Design the rod that moves the contact stem of a vacuum breaker pole and carries the contact spring. The datum is the outer face of a spring plate with a 12.2 hole, which the rod clamps.

- Inward: plate, spring washer and copper link make a stack of 14.5. Then comes an M12 thread in the stem, from 15 to 37. Tighten to 35 N m.
- Spring: on the plate, 25 inside, pressing with about 3 kN.
- Driving block: bore 12.1. Its outer face stands at 75.5 with the breaker closed. On opening it slides 4 outward, then must pull the rod by two adjustable M12 nuts, each 6 thick.
- Guide bush: bore 10, from 115.5 to 122.5 with the breaker closed. The rod moves 17.6 outward through it.

Block and nuts go on from the outer end. 10,000 operations indoors; 1,500 rods a year.

The rod is screw, slide and guide in one line, so it is turned in one piece from 19 mm hexagon bar. C45 carries the clamping: 35 N m gives about 35 / (0.2 x 0.012) = 14.6 kN, or 210 MPa in the 9.4 mm relief groove behind the thread. It is zinc-plated.

- **Hexagon, 12 long.** It presses on the spring plate and takes the spanner. At 22 over its corners it fits inside the spring's 25.
- **Inner stud, 31 long.** After the stack of 14.5 it still has 16 in the stem's thread.
- **Shank, 12 across.** The driving block slides on it. The M12 thread for the nuts starts only at 75.5, so with the breaker closed the block sits on plain metal.
- **Tail, 9.9 across and 33 long.** The nuts pass over it. It stands 4 out of the bush when closed; after the stroke the shank is still 4.4 short of it.

The part in build123d (millimetres):

```python
"""Push rod. Screws into the stem, clamps the foil link through the spring plate and a conical washer, and carries the contact spring."""

from math import cos, radians, sin, sqrt
from build123d import *

def polar(origin, radius, angle):
    return Vector(origin) + Vector(radius * cos(radians(angle)), radius * sin(radians(angle)))


ZERO = Vector(0, 0)
T3 = 3.04
HEX_BAR = 19.05
THREAD_PITCH = {3: 0.5, 4: 0.7, 5: 0.8, 6: 1, 8: 1.25, 10: 1.5, 12: 1.75, 16: 2}
RELIEF = {0.8: 1.6, 1: 1.6, 1.25: 2, 1.75: 3, 2: 3}
BIG_CONICAL = (29, 13, 3)
THIN_NUT = 6
RUN = 0.05
POLE_Z = 825
PIN_D = 10
STEM_END = 350
STEM_WASHER = (*BIG_CONICAL[:2], 3.5)  # at the push rod's 35 N m it is not pressed flat: 15 kN, and 42 MPa on the soft stem
WIPE = 4
HEAD_END = 487
LEVER_FOOT = Vector(430, POLE_Z)
TRUNNION_LONG = 20
FOIL_T = 8
PUSH_ROD_STUD = 31
PUSH_ROD_HEX = 12
TAIL_OUT = 4
SPRING_X = STEM_END + FOIL_T + STEM_WASHER[2] + T3


def outline(corners, datum=ZERO):
    """A polygon through (u, v) or (u, v, corner radius), measured from the datum."""
    points = [Vector(c[0], c[1]) - datum for c in corners]
    with BuildSketch() as sketch:
        Polygon(*points, align=None)
        for radius in {c[2] for c in corners if len(c) > 2}:
            rounded = [p for p, c in zip(points, corners) if c[2:] == (radius,)]
            fillet([v for v in sketch.vertices() if any((Vector(v) - p).length < 1e-4 for p in rounded)], radius)
    return sketch.sketch


def uv(point, *radius):
    return (point.X, point.Y, *radius)


def half_section(corners, datum=0):
    """The outline (r, z) of a round piece, ready to revolve about z."""
    return Plane.XZ * outline(corners, Vector(0, datum))


def stepped(steps, bore=0, start=0, edge=0.5, mouth=0):
    """Half section of a turned piece from (diameter, length) steps, with chamfers on both ends and both mouths of its bore."""
    corners, z = [], start
    for diameter, length in steps:
        corners += [(diameter / 2, z), (diameter / 2, z + length)]
        z += length
    if edge:
        first, last = corners[0][0], corners[-1][0]
        corners = [(first - edge, start), (first, start + edge), *corners[1:-1], (last, z - edge), (last - edge, z)]
    inside = [(bore / 2, z - mouth), (bore / 2, start + mouth)] if mouth else []
    return half_section([(bore / 2 + mouth, start), *corners, (bore / 2 + mouth, z), *inside])


def stud(size, length, pitch=None):
    """Steps of a threaded end, from its tip to the relief under its shoulder."""
    pitch = pitch or THREAD_PITCH[size]
    return [(size, length - RELIEF[pitch]), (round(size - 1.5 * pitch, 1), RELIEF[pitch])]


def hexagon(flats):
    return outline([uv(polar(ZERO, flats / sqrt(3), 60 * k)) for k in range(6)])


WIPE_NUT_X = LEVER_FOOT.X + TRUNNION_LONG / 2 + WIPE
WIPE_THREAD = (WIPE_NUT_X + 2 * THIN_NUT + 2 - SPRING_X, WIPE_NUT_X - WIPE - SPRING_X)

with BuildPart() as rod:
    extrude(hexagon(HEX_BAR), PUSH_ROD_HEX)
    revolve(stepped([*stud(12, PUSH_ROD_STUD), (12, WIPE_THREAD[0]), (PIN_D - 2 * RUN, HEAD_END + TAIL_OUT - SPRING_X - WIPE_THREAD[0])],
                    start=-PUSH_ROD_STUD, edge=1.2), Axis.Z)

result = rod.part
```
